- Carries drive from a reduction pulley to the belt pulley that lifts a print carriage.
- Datum: the middle of the belt pulley. That pulley is 29 mm long, with a 14 mm bore and a 5 × 5 × 20 mm key.
- Two 6001 bearings (12 × 28 × 8 mm) stand on either side, their inner faces 18 mm from the datum.
- The reduction pulley is centred 39.5 mm from the datum, beyond one bearing. It is 19 mm long, with a 12 mm bore and a 4 × 4 × 14 mm key.
- A sheet cover stands 59 mm from the datum on that side.
- Peak torque 4.2 N·m; the shaft turns back at every stroke. If a pulley slipped, the carriage would fall.
- 200 a year.

A slipping pulley would drop the carriage, so both pulleys are keyed rather than held by set screws alone. The shaft is C45, turned in two set-ups, with the keyways milled afterwards.

The middle is 14 mm across and 36 mm long, and its two shoulders locate the bearings. Both ends are 12.01 mm, a light press in the bearings' inner rings. Every step goes down towards the ends, so the 14 mm pulley slides on before the bearings do.

One end stops flush with its bearing. The other runs on to 50 mm from the datum, through the reduction pulley and 9 mm short of the cover. The weakest section is under the 2.5 mm deep keyway there. Counting only the 9.5 mm that remains, the shear stress is 16 × 4,200 / (π × 9.5³) = 25 MPa, low for this steel. Both ends have 0.5 mm chamfers.

The model, in CadQuery:

```python
"""Scan shaft."""

import cadquery as cq

UP = (0, 0, 1)
BACK = (0, 1, 0)
KEYS = {14: (5, 20, 3), 12: (4, 14, 2.5)}  # DIN 6885 A, by the shaft: width and height, length, depth in the shaft
SHAFT_BEARING = (12, 28, 8, 17.1)
SCAN_Y = 422
SHAFT_D = 14
SHAFT_SPAN = 36
SHAFT_TAIL = 32
PLATE_T = 10
REDUCTION_Y = SCAN_Y + SHAFT_SPAN / 2 + PLATE_T + 11.5
JOURNAL = SHAFT_BEARING[0] + 0.01  # k5
SHAFT_KEYS = ((SHAFT_D, 0), (SHAFT_BEARING[0], REDUCTION_Y - SCAN_Y))


def key_seat(d, z=0):
    return cq.Plane(origin=(0, d / 2 - KEYS[d][2], z), xDir=UP, normal=BACK)


def rod(d, z0, z1):
    return cq.Workplane("XY", origin=(0, 0, z0)).circle(d / 2).extrude(z1 - z0)


def keyway(d, z):
    """The seat of a parallel key in a shaft along z."""
    wide, long, _ = KEYS[d]
    return cq.Workplane(key_seat(d, z)).slot2D(long, wide).extrude(wide)


shoulder = SHAFT_SPAN / 2
shaft = (
    rod(JOURNAL, -shoulder - SHAFT_BEARING[2], shoulder + SHAFT_TAIL)
    .edges("%CIRCLE")
    .chamfer(0.5)
    .union(rod(SHAFT_D, -shoulder, shoulder))
)
for d, z in SHAFT_KEYS:
    shaft = shaft.cut(keyway(d, z))

result = shaft
```
